- Collects the air from a robot vacuum's suction fan and holds the fan's motor.
- Datum: fan axis; z 0 at the seat on three posts. The robot's rear is +y.
- Posts: 2.6 mm screws from above at (−33.5, 7.5), (−19, −29.8) and (40.6, −7).
- Impeller: 56 mm, z 2.1 to 9.3, with its hub up to z 10.2 in the inlet; anticlockwise from above, 8,400 rpm.
- Motor below, shaft up: can 20.1 mm with flats 15.1 mm apart, 25 mm long, boss 6.1 mm.
- Two ribs on the robot's base stand under the motor's end, at z −25.
- A flat cover with the inlet closes the top at z 10.
- Air, about 2.5 l/s, leaves toward exhaust slots 32 to 48 mm behind the axis.
- Fine dust passes through. 200,000 needed each year.

Air leaves the impeller all round and has to be gathered toward the rear, so the wall is a scroll. I mould it in ABS with the motor's mount, because the impeller's running gaps depend on both.

- The gap round the impeller grows from 2.5 mm after the tongue to 5 mm in front and 10 mm on the +x side, in the direction of rotation.
- The outlet is open at y = 37 mm and about 20 mm wide. With 8.5 mm of height, 2.5 l/s leave at about 15 m/s.
- The floor is 1.5 mm thick, which leaves 0.6 mm under the impeller.
- Below it, a sleeve 12 mm deep holds the motor by its flats, and a 6.2 mm hole centres the boss. The motor slides into the sleeve, and the base's two ribs keep it from dropping out, so no motor screws are needed.
- Three bosses with clearance holes let one set of screws clamp cover and housing to the posts.

The part in FreeCAD (millimetres):

```python
"""Fan housing. The fan's axis is z; the seat on the posts is at z = 36.5, not 0."""

import math
import FreeCAD as App
import Part
from FreeCAD import Vector

THIN = 1.5
FINE = 0.7
THIN_COVE = THIN / 2
CLEAR = 2.9
BOSS_D = 5.8
MOTOR_D = 20.1
MOTOR_FLATS = 15.1
MOTOR_BOSS = (6.1, 1.6)
FAN_Z = 36.5
FAN_COVER_Z = 46.5
FAN_OUTLET_Y = 37
VOLUTE = [(0, 0, 30.5), (2.6, 0, 33), (2.6, 2.6, 35.5), (36.1, 39, 2), (20.5, 39, 2), (15.5, 30, -2.8)]
FAN_SCREWS = [(-33.5, 7.5), (-19, -29.8), (40.6, -7)]


def polar(r, angle):
    return Vector(r * math.cos(math.radians(angle)), r * math.sin(math.radians(angle)), 0)


def outline(arcs, grow, z):
    """The wire of a belt that runs anticlockwise round arcs (x, y, radius); a negative radius is a hollow."""
    rounds = [(Vector(x, y, z), r + grow) for x, y, r in arcs]
    pairs = list(zip(rounds, rounds[1:] + rounds[:1]))
    normals = [math.degrees(math.atan2((b - a).y, (b - a).x) - math.acos((p - q) / (b - a).Length)) for (a, p), (b, q) in pairs]
    edges = []
    for ((a, p), (b, q)), arrive, leave in zip(pairs, normals, normals[1:] + normals[:1]):
        sweep = (leave - arrive) % 360 - 360 * (q < 0)
        arc = [b + polar(q, arrive + sweep * t) for t in (0, 0.5, 1)]
        edges += [Part.LineSegment(a + polar(p, arrive), arc[0]).toShape(), Part.Arc(*arc).toShape()]
    return Part.Wire(edges)


def at_height(shape, z):
    return [e for e in shape.Edges if abs(e.CenterOfMass.z - z) < 0.01]


def taper(z0, z1):
    """How far a drafted side moves in between z0 and z1."""
    return abs(z1 - z0) * math.tan(math.radians(FINE))


def volute(grow, z0, z1):
    """The volute from z0 to z1; it narrows toward z1."""
    return Part.makeLoft([outline(VOLUTE, grow, z0), outline(VOLUTE, grow - taper(z0, z1), z1)], True, True)


def cone(d, x, y, z0, z1):
    """A round boss or hole from z0 to z1; it narrows toward z1."""
    return Part.makeCone(d / 2, d / 2 - taper(z0, z1), abs(z1 - z0), Vector(x, y, z0), Vector(0, 0, z1 - z0))


def motor(grow, z0, z1):
    """The motor's can from z0 to z1, with its flats toward -x and +x; it narrows toward z1."""
    x0 = MOTOR_FLATS / 2 + grow
    x1 = x0 - taper(z0, z1)
    y = -MOTOR_D
    flats = Part.makePolygon([Vector(-x0, y, z0), Vector(x0, y, z0), Vector(x1, y, z1), Vector(-x1, y, z1), Vector(-x0, y, z0)])
    slab = Part.Face(flats).extrude(Vector(0, 2 * MOTOR_D, 0))
    return cone(MOTOR_D + 2 * grow, 0, 0, z0, z1).common(slab)


floor = FAN_Z + THIN
housing = volute(THIN + 0.2, FAN_Z, FAN_COVER_Z)

# screw bosses, each turned so that its seam is buried in the wall
bosses = []
for x, y in FAN_SCREWS:
    boss = cone(BOSS_D + 0.4, x, y, FAN_Z, FAN_COVER_Z)
    boss.rotate(Vector(x, y, 0), Vector(0, 0, 1), math.degrees(math.atan2(-y, -x)))
    bosses.append(boss)
housing = housing.multiFuse(bosses).removeSplitter()
for x, y in FAN_SCREWS:
    housing = housing.cut(cone(CLEAR + 0.2, x, y, FAN_COVER_Z, FAN_Z))

# inside of the volute
pocket = volute(0.1, FAN_COVER_Z, floor)
housing = housing.cut(pocket.makeFillet(THIN_COVE, at_height(pocket, floor)))

# outlet
y0 = FAN_OUTLET_Y
y1 = y0 - taper(FAN_Z, FAN_COVER_Z)
end = Part.makePolygon([
    Vector(-50, y0, FAN_Z),
    Vector(-50, y0 + 20, FAN_Z),
    Vector(-50, y0 + 20, FAN_COVER_Z),
    Vector(-50, y1, FAN_COVER_Z),
    Vector(-50, y0, FAN_Z),
])
housing = housing.cut(Part.Face(end).extrude(Vector(100, 0, 0)))

# A sleeve under the floor. It holds a motor by its flats; the floor centres the motor's boss.
housing = housing.fuse(motor(THIN + 0.2, FAN_Z, FAN_Z - 12)).removeSplitter()
root = [e for e in at_height(housing, FAN_Z) if math.hypot(e.CenterOfMass.x, e.CenterOfMass.y) < MOTOR_D]
housing = housing.makeFillet(THIN_COVE, root)
can = motor(0.15, FAN_Z - 12, FAN_Z)
housing = housing.cut(can.makeFillet(THIN_COVE, at_height(can, FAN_Z)))
housing = housing.cut(Part.makeCylinder((MOTOR_BOSS[0] + 0.1) / 2, THIN, Vector(0, 0, FAN_Z)))

result = housing
Part.show(result)
```
